- Turns the crankshaft of a climbing toy, and is also its overload protection.
- Datum: the wheel's middle plane on the shaft axis.
- It meshes with a single-start worm: module 0.5, 20 degrees, pitch radius 2.5 mm, lead angle 5.7 degrees, axis 15 mm away. Its thread is 0.075 mm thinner than half the pitch. The ratio is 50:1.
- The shaft is plain steel wire, 2 ± 0.015 mm, with a shoulder 3.5 mm to one side of the datum. The wheel is pressed on once, at packing.
- It must carry 0.056 N·m, the stalled motor's torque at the shaft. When a child forces the shaft against the locked worm, it must slip before a tooth breaks.
- The rim runs through a panel slot 2.7 mm wide and can wander 0.3 mm each way. The panel's back is 5 mm from the axis; side walls stand 10.2 mm from the datum.
- 20,000 a year.

The ratio fixes 50 teeth and the module a 26 mm wheel. I mould it in acetal, which runs dry against the worm.

The rim is 1.5 mm thick, so it keeps 0.3 mm from the slot's sides at full wander. Straight teeth of that width, crossed by threads at 5.7 degrees, need 1.5 × tan 5.7° = 0.15 mm of room, and that is the backlash. Half of it comes off these teeth and half off the worm's thread.

The grip on the wire is the clutch. The hub is 7 mm long, centred on the rim, so one end rests on the shoulder. Six crush ribs narrow the bore to 1.89 mm; a whole bore that tight would strain the hub far more. At 0.1 mm of tightness I estimate slip at 0.17 N·m new and 0.08 aged, between the stall torque and the 0.25 that a tooth bears.

The usual 1.9 mm bore, at ±0.035 mm, spreads too far for that. With the wire at ±0.015, its tightness runs from 0.05 to 0.15 mm. In proportion, the loosest wheel slips at 0.04 N·m when aged, short of the 0.056 it must carry, and the tightest at 0.255 when new, past the tooth's limit. So I hold the bore over its ribs to 1.89 ± 0.015 mm, with a core pin that is corrected after the first shots. The bore is then 0.08 to 0.14 mm tight, and slips between 0.064 N·m aged and 0.24 new. The tightest fits may still pass the tooth's limit, so samples must be tried.

CAD program (CadQuery, mm):

```python
"""Worm wheel."""

import math
import cadquery as cq

SIDES = (-1, 1)                 # left, right
PRESS_BORE, BORE_LEAD = 1.89, 0.3       # over the ribs, plus or minus 0.015: the clutch's slip torque hangs on it
BORE_RIBS, BORE_RIB_H, BORE_RIB_R = 6, 0.04, 0.4    # in the stiff plastics only crush ribs are that tight, and a hub strains by under 2%
DRAFT, ROOT_R = 1, 0.4                  # on the hub
MODULE, TEETH, PRESSURE_ANGLE = 0.5, 50, 20
BACKLASH, TOOTH_ROOT_R = 0.15, 0.12     # straight teeth need room for the worm's lead angle
WHEEL_W, WHEEL_HUB_L = 1.5, 7
WORM_LEAD = math.pi * MODULE            # one start, right-handed
BOSS_D = 4.2


def polar(r, angle):
    return (r * math.cos(math.radians(angle)), r * math.sin(math.radians(angle)))


def taper(height):
    return height * math.tan(math.radians(DRAFT))


def press_bore(z0, z1):
    """A bore for a 2 mm shaft, with a lead-in at each open end."""
    r = PRESS_BORE / 2
    ribs = (
        cq.Workplane("XY", origin=(0, 0, z0))
        .polarArray(r + BORE_RIB_R, 180 / BORE_RIBS, 360, BORE_RIBS)
        .circle(BORE_RIB_R)
        .extrude(z1 - z0)
    )
    bore = cq.Workplane("XY", origin=(0, 0, z0)).circle(r + BORE_RIB_H).extrude(z1 - z0).cut(ribs)
    for z, way in ((z0, 1), (z1, -1)):
        lead = cq.Solid.makeCone(r + BORE_LEAD, r - BORE_LEAD, 2 * BORE_LEAD, cq.Vector(0, 0, z), cq.Vector(0, 0, way))
        bore = bore.union(cq.Workplane(obj=lead))
    return bore


def hub(z0, web_bottom, web_top, z1, diameter=BOSS_D):
    """A drafted boss on each side of a web."""
    r = diameter / 2
    return (
        cq.Workplane("XZ")
        .polyline([
            (0, z0), (r - taper(web_bottom - z0), z0), (r, web_bottom),
            (r, web_top), (r - taper(z1 - web_top), z1), (0, z1),
        ])
        .close()
        .revolve(360, (0, 0), (0, 1))
    )


def toothed_wheel():
    """Involute teeth, one of them on the X axis."""
    pitch_r = MODULE * TEETH / 2
    base_r = pitch_r * math.cos(math.radians(PRESSURE_ANGLE))
    radii = (pitch_r - 1.25 * MODULE, pitch_r, pitch_r + MODULE)

    def involute(r):
        angle = math.acos(base_r / r)
        return math.tan(angle) - angle

    half = [math.degrees((WORM_LEAD / 2 - BACKLASH / 2) / (2 * pitch_r) + involute(pitch_r) - involute(r)) for r in radii]
    wheel = cq.Workplane("XY", origin=(0, 0, -WHEEL_W / 2)).moveTo(*polar(radii[0], -half[0]))
    for k in range(TEETH):
        rising, falling = [[polar(r, 360 * k / TEETH + way * h) for r, h in zip(radii, half)] for way in SIDES]
        wheel = (
            wheel.threePointArc(rising[1], rising[2])
            .lineTo(*falling[2])
            .threePointArc(falling[1], falling[0])
        )
        if k < TEETH - 1:
            wheel = wheel.lineTo(*polar(radii[0], 360 * (k + 1) / TEETH - half[0]))
    return (
        wheel.close()
        .extrude(WHEEL_W)
        .edges("|Z")
        .filter(lambda e: math.hypot(e.Center().x, e.Center().y) < pitch_r)
        .fillet(TOOTH_ROOT_R)
    )


result = (
    toothed_wheel()
    .union(hub(-WHEEL_HUB_L / 2, -WHEEL_W / 2, WHEEL_W / 2, WHEEL_HUB_L / 2))
    # the round roots of the hub, centred on the axis at the web's faces
    .edges(cq.selectors.BoxSelector((-1, -1, -WHEEL_W), (1, 1, WHEEL_W)))
    .fillet(0.9 * ROOT_R)
    .cut(press_bore(-WHEEL_HUB_L / 2, WHEEL_HUB_L / 2))
)
```
